The upper clamping bar of a hand sheet brake presses 2,440 mm sheets onto the bed and guides a slitting carriage. Datum: the bending edge, x forward, z up, mm.

- A 0.5 mm stainless skin wraps its nose: tip at x 0, underside at z 0.2 back to x −24, top rising at 30°.
- Seven pairs of arm feet, 390 apart, bear on it from above, tilted 3°. Their 5.5 mm screw holes lie 27 either side of each station, at (−104.5, 34.8) and (−74.5, 33.2).
- The carriage's rollers fit two facing 3 mm beads, 35 between centres, 4.2 above a plane that rises rearward at 35° from (−25, 19).
- It carries a 12 × 1 tape, and a stop on a 5 mm peg, 23 up the slope, 15 or 155 from one end.
- Sheet lifts the nose with 5 kN, spread evenly.
- Long flanges must fold to 120°.
- Outdoor use; 1,500 a year.

Everything here except the holes is constant along the length, so the anvil is one 6063-T6 extrusion, 2,590 mm long, sawn, drilled and anodised.

A solid web 9 to 10 mm thick joins the nose to a rear flange under the arm feet. The flange is 5.5 mm thick. Round ribs below it bring the M5 threads to 7.4 mm at the crown and 6.3 mm all round, so the screws need no nuts.

The nose follows the skin's 30° wedge. Two 6 mm ribs on the slope carry the beads on their facing sides. Seen from the bending edge, the front rib's corner stands about 50° above the sheet, so a long flange can reach some 130° before it touches the bar. Where the stop stands within the sheet's width, the flange touches it at about 120°, so it is lifted out for that fold. At 120° a flange longer than about 350 mm also meets the locking handles, which stand upright behind the bar; for such a fold they must be unpinned and lifted off once the clamp is locked. The folded flange then leans over their place: to open the clamp, it is held some 10° forward while a handle is pinned back on. That bends 0.76 mm aluminium to under 30 MPa, so it springs back.

The tape lies in a groove 1 mm deep, flush with the slope and clear of the rollers. Two 5.2 mm holes take the stop's peg, which lifts out by hand.

The part in FreeCAD (millimetres):

```python
"""Anvil."""

from math import copysign, cos, radians, sin, tan
import FreeCAD as App
import Part
from FreeCAD import Vector

LENGTH = 2590
FRAME_PITCH = 390
STATIONS = [FRAME_PITCH * i for i in range(-3, 4)]
END = LENGTH / 2
SKIN = 0.5  # the nose's stainless skin, bent to one thickness inside
PIVOT = (-414, 71)
ARM_TILT = 3
ARM_LOW = -20
ARM_TIP = 352
ARM_MITRE = 305
ANVIL_RIBS = [311 + 15 * i for i in range(4)]
ARM_SCREWS, ARM_SCREW_Y = ANVIL_RIBS[::2], 27
GAP = 0.2  # under the locked, empty anvil: less than the thinnest sheet
NOSE_LINE = [(-16, 10.73), (1.8, GAP + SKIN / 2), (-24, GAP + SKIN / 2), (-24, 4.5)]
SLOPE_AT, SLOPE_ANGLE = (-25, 19), 35
TRACK, BEAD, BEAD_HIGH, TRACK_RIB = 35, 3, 4.2, 6  # between the beads' centres, bead, its height, the ribs' height
TAPE_AT = 7.5
TAPE_W = 12
TAPE_T = 1
STOP_Y = -1140
STOP_LONG = 30
STOP_AT = 23
PEG = 5
STOP_YS = (STOP_Y, STOP_LONG / 2 - END)


def polar(r, angle, centre=(0, 0)):
    return centre[0] + r * cos(radians(angle)), centre[1] + r * sin(radians(angle))


def on_slope(up, out):
    """A point so far up the anvil's slope, and so far out from it."""
    return polar(out, 90 - SLOPE_ANGLE, polar(up, 180 - SLOPE_ANGLE, SLOPE_AT))


def on_arm(along, up):
    return polar(up, 90 - ARM_TILT, polar(along, -ARM_TILT, PIVOT))


def xz(point, y=0):
    return Vector(point[0], y, point[1])


SLOPE_OUT = xz(polar(1, 90 - SLOPE_ANGLE))
ARM_UP = xz(polar(1, 90 - ARM_TILT))
# at, along, diameter, depth
ANVIL_HOLES = [*[(xz(on_arm(u, ARM_LOW), y + s * ARM_SCREW_Y), ARM_UP * -1, 5, 11) for y in STATIONS for s in (-1, 1) for u in ARM_SCREWS],
               *[(xz(on_slope(STOP_AT, 0), y), SLOPE_OUT * -1, PEG + 0.2, 15) for y in STOP_YS]]


def rounded(*corners):
    """A closed outline; a corner's third number is its radius."""
    points = [Vector(c[0], c[1], 0) for c in corners]
    bends = []
    for corner, p, before, after in zip(corners, points, points[-1:] + points[:-1], points[1:] + points[:1]):
        if len(corner) == 3:
            r = corner[2]
            a, b = (before - p).normalize(), (after - p).normalize()
            half = a.getAngle(b) / 2
            middle = p + (a + b).normalize() * (r / sin(half) - r)
            bends.append((p + a * (r / tan(half)), middle, p + b * (r / tan(half))))
        else:
            bends.append((p,))
    edges = []
    for last, bend in zip(bends[-1:] + bends[:-1], bends):
        edges.append(Part.LineSegment(xz(last[-1], END), xz(bend[0], END)).toShape())
        if len(bend) == 3:
            edges.append(Part.Arc(*[xz(p, END) for p in bend]).toShape())
    return Part.Face(Part.Wire(edges))


def strip(line, thickness):
    """The section of a strip that is bent along its middle line, to one thickness inside."""
    radius = 1.5 * thickness
    points = [Vector(x, y, 0) for x, y in line]
    ways = [(b - a).normalize() for a, b in zip(points, points[1:])]
    left, right = [], []
    for i, p in enumerate(points):
        a, b = ways[max(i - 1, 0)], ways[min(i, len(ways) - 1)]
        side = Vector(-a.y - b.y, a.x + b.x, 0) * (thickness / 2 / (1 + a.dot(b)))
        l, r = p + side, p - side
        if 0 < i < len(points) - 1:
            inward = copysign(thickness / 2, a.cross(b).z)
            left.append((l.x, l.y, radius - inward))
            right.append((r.x, r.y, radius + inward))
        else:
            left.append((l.x, l.y))
            right.append((r.x, r.y))
    return rounded(*left, *right[::-1])


def rod(point, radius):
    """A round bar over the whole length."""
    return Part.makeCylinder(radius, LENGTH, xz(point, -END), Vector(0, 1, 0))


tip, heel = NOSE_LINE[1:3]
under = ARM_LOW - 5.5
whole = Vector(0, -LENGTH, 0)

piece = rounded((*tip, 1.5 * SKIN), (-22, 14.2), (*on_slope(-3.2, TRACK_RIB), 1), (*on_slope(-0.5, TRACK_RIB), 0.5), on_slope(-0.5, 0),
                on_slope(TRACK + 0.5, 0), (*on_slope(TRACK + 0.5, TRACK_RIB), 0.5), (*on_slope(TRACK + 4, TRACK_RIB), 1.5), on_slope(TRACK + 4, 0),
                on_arm(ARM_TIP + 5, ARM_LOW), on_arm(ARM_MITRE, ARM_LOW), on_arm(ARM_MITRE, under), (*on_arm(ARM_TIP + 12, under), 8),
                (heel[0], 6), (*heel, 1.5 * SKIN)).extrude(whole)

# the cutter's track
beads = [rod(on_slope(up, BEAD_HIGH), BEAD / 2) for up in (0, TRACK)]
# ribs under the flange
ribs = [rod(on_arm(u, under + 1.5), 3.4) for u in ANVIL_RIBS]
piece = piece.fuse(beads + ribs).removeSplitter()

tape_low, tape_high = TAPE_AT - TAPE_W / 2 - 0.2, TAPE_AT + TAPE_W / 2 + 0.2
tape = rounded(on_slope(tape_low, -TAPE_T), on_slope(tape_high, -TAPE_T),
               on_slope(tape_high, TAPE_T), on_slope(tape_low, TAPE_T)).extrude(whole)
piece = piece.cut(tape).cut(strip(NOSE_LINE, SKIN).extrude(whole))

holes = [Part.makeCylinder(d / 2, depth, at, along) for at, along, d, depth in ANVIL_HOLES]
result = piece.cut(holes).removeSplitter()
Part.show(result)
```
